Under each rotor pod of a small toy drone a gear turns in the open, and something must close the pod, keep fingers out and serve as the foot it lands on. Datum: the arm's fold axis at ground level, x outward.

The pod is 30 mm across about x 42 and tapers inward to a flat end at x 22.5, with walls 1.0 mm thick starting at z 1. Two openings are left in them for the guard to fill: one 12.3 mm wide in the flat end, up to the neck, and one 5.4 mm across about (56.7, 0), up to z 2.5. The gear, 23 mm across, begins at z 2, and the head of its shaft, 3 mm across, at z 1.5. The motor's 1 mm shaft ends at z 1.0 at x 29, and the pinion on it, 4.6 mm across, begins at z 1.6. Inward of x 22.5 the arm's neck lies higher: its loose floor plate, underside at z 6.3, has to be clamped up by the same two screws at (18.6, ±3.3). A third screw goes up at (56.7, 0) into a boss that ends at z 2.5. All are 1.7 mm tapping screws with 3.2 mm heads. The motor needs air. A round fingertip of 5.6 mm must not touch the gear. 400,000 are needed a year.

The floor at z 0 and the neck at z 6.3 call for a stepped piece: a 1.0 mm foot in the pod's outline, a riser at its inner end, and a tab at z 5.3 to 6.3. The two inner screws pass through the tab and clamp the neck's floor plate with it. ABS is stiff enough, and the step still moulds without a slide.

At the outer end an ear 5.2 mm across takes the third screw, its head sunk so that the craft does not stand on it. A low lip inside the pod's wall locates the guard and stops at z 1.8, below the gear.

Six holes of 5 mm lie under the gear and three of 4 mm under and beside the motor. A 5.6 mm fingertip enters a 5 mm hole by 2.8 − √(2.8² − 2.5²) = 1.5 mm, and the gear starts at 2. It enters a 4 mm hole by 0.8 mm, and the motor's shaft ends at 1.0. The middle 4 mm hole also gives the motor's shaft end room.

The model, in CadQuery:

```python
"""Gear guard. The pod's foot, screwed at both ends. With it and the propeller off, and the cross pin under the propeller out of the rotor's shaft, gear and shaft come out below."""

import math
import cadquery as cq

ARM_LENGTH = 42  # fold axis to rotor axis
WALL = 1.0
RIB = 0.9
DRAFT = math.tan(math.radians(1))
CLEAR_D = 1.9
HEAD_ROOM_D = 3.8
NECK_HALF = 6.1
NECK_BOTTOM = 6.3
ARM_SCREWS, GUARD_TAB_Z = [(18.6, 3.3), (18.6, -3.3)], NECK_BOTTOM - WALL
POD_R = 15
POD_FACE = 22.5
POD_FACE_HALF = 8.8
POD_CORNER = 2.2
NUB_X = ARM_LENGTH + POD_R - 0.3
NUB_D = 5.2
NUB_SEAT = 1.5
NUB_SPLIT = 2.5
MODULE = 0.4
PINION_TEETH = 9
GEAR_TEETH = 56
MOTOR_X = ARM_LENGTH - MODULE * (PINION_TEETH + GEAR_TEETH) / 2


def turned(*profile):
    """A solid of revolution about z through (radius, z), closed on the axis."""
    points = [(0, profile[0][1]), *profile, (0, profile[-1][1])]
    return cq.Workplane("XZ").polyline(points).close().revolve(360, (0, 0), (0, 1))


def pod(z=0.0, inset=0.0):
    """The pod's outline, round about the rotor and tapering to the neck, at height z, moved inward by inset."""
    back = ARM_LENGTH - POD_FACE
    turn = math.atan2(POD_FACE_HALF, -back) - math.acos(POD_R / math.hypot(back, POD_FACE_HALF))
    r = POD_R - 0.1
    x, y = ARM_LENGTH + POD_R - r, (POD_R - r) * math.tan(turn / 2)
    corner_x = POD_FACE + POD_CORNER
    corner_y = POD_FACE_HALF - POD_CORNER * math.tan((math.pi - turn) / 2)
    arcs = [  # centre, radius, first and last angle
        (x, -y, r, -turn, 0),
        (x, y, r, 0, turn),
        (corner_x, corner_y, POD_CORNER, turn, math.pi),
        (corner_x, -corner_y, POD_CORNER, -math.pi, -turn),
    ]
    outline = cq.Workplane("XY", origin=(0, 0, z))
    for k, (cx, cy, radius, first, last) in enumerate(arcs):
        start, middle, end = (
            (cx + (radius - inset) * math.cos(a), cy + (radius - inset) * math.sin(a))
            for a in (first, (first + last) / 2, last)
        )
        outline = outline.lineTo(*start) if k else outline.moveTo(*start)
        outline = outline.threePointArc(middle, end)
    return outline.close()


lean, half, collar = (NECK_BOTTOM - WALL) * DRAFT, NECK_HALF - 0.1, HEAD_ROOM_D / 2 + RIB - 0.1

guard = pod().extrude(WALL).faces("<Z").chamfer(0.5)

# locating lip
lip_wires = [pod(WALL / 2, WALL + 0.12).val(), pod(WALL + 0.8, WALL + 0.16).val()]
lip = (
    cq.Workplane(obj=cq.Solid.makeLoft(lip_wires, True))
    .cut(pod(0, WALL + 0.16 + RIB).extrude(3))
    .intersect(
        cq.Workplane("XY")
        .box(NUB_X - 3.5 - (POD_FACE + 4), 40, 3, centered=(False, True, False))
        .translate((POD_FACE + 4, 0, 0))
    )
)
guard = guard.union(lip)

# ear for the outer screw, whose head lies sunk in it
ear = turned((NUB_D / 2 - 0.3, 0), (NUB_D / 2, WALL - 0.25), (NUB_D / 2 - 0.03, NUB_SPLIT))
guard = (
    guard.union(ear.translate((NUB_X, 0, 0)))
    .faces("<Z")
    .workplane(origin=(0, 0, 0))
    .pushPoints([(NUB_X, 0)])
    .cboreHole(CLEAR_D, NUB_D - 2 * RIB, NUB_SEAT)
)

riser = (
    cq.Workplane("YZ")
    .polyline([(-half - 0.12, WALL), (half + 0.12, WALL), (half + 0.05, NECK_BOTTOM), (-half - 0.05, NECK_BOTTOM)])
    .close()
    .extrude(40)
    .intersect(
        cq.Workplane("XZ")
        .polyline([
            (POD_FACE, WALL),
            (POD_FACE + WALL, WALL),
            (POD_FACE + WALL - lean, NECK_BOTTOM),
            (POD_FACE - lean, NECK_BOTTOM),
        ])
        .close()
        .extrude(10, both=True)
    )
)
tab = (
    cq.Workplane("XY")
    .box(POD_FACE + 0.3 - ARM_SCREWS[0][0], 2 * (half + 0.05), NECK_BOTTOM - GUARD_TAB_Z, centered=(False, True, False))
    .translate((ARM_SCREWS[0][0], 0, GUARD_TAB_Z))
)
guard = guard.union(riser).union(tab)

# collars round the screws' heads
for x, y in ARM_SCREWS:
    guard = guard.union(turned((collar - 0.03, GUARD_TAB_Z - 1.3), (collar, NECK_BOTTOM)).translate((x, y, 0)))
guard = (
    guard.faces("<Z")
    .workplane(origin=(0, 0, 0))
    .pushPoints(ARM_SCREWS)
    .cboreHole(CLEAR_D, HEAD_ROOM_D - 0.2, GUARD_TAB_Z)
)

# vents
vents = cq.Workplane("XY", origin=(ARM_LENGTH, 0, 0)).polarArray(8, 30, 360, 6).circle(2.5).extrude(WALL)
motor_vents = cq.Workplane("XY", origin=(MOTOR_X, 0, 0)).rarray(1, 6, 1, 3).circle(2).extrude(WALL)
guard = guard.cut(vents).cut(motor_vents)

result = guard
```
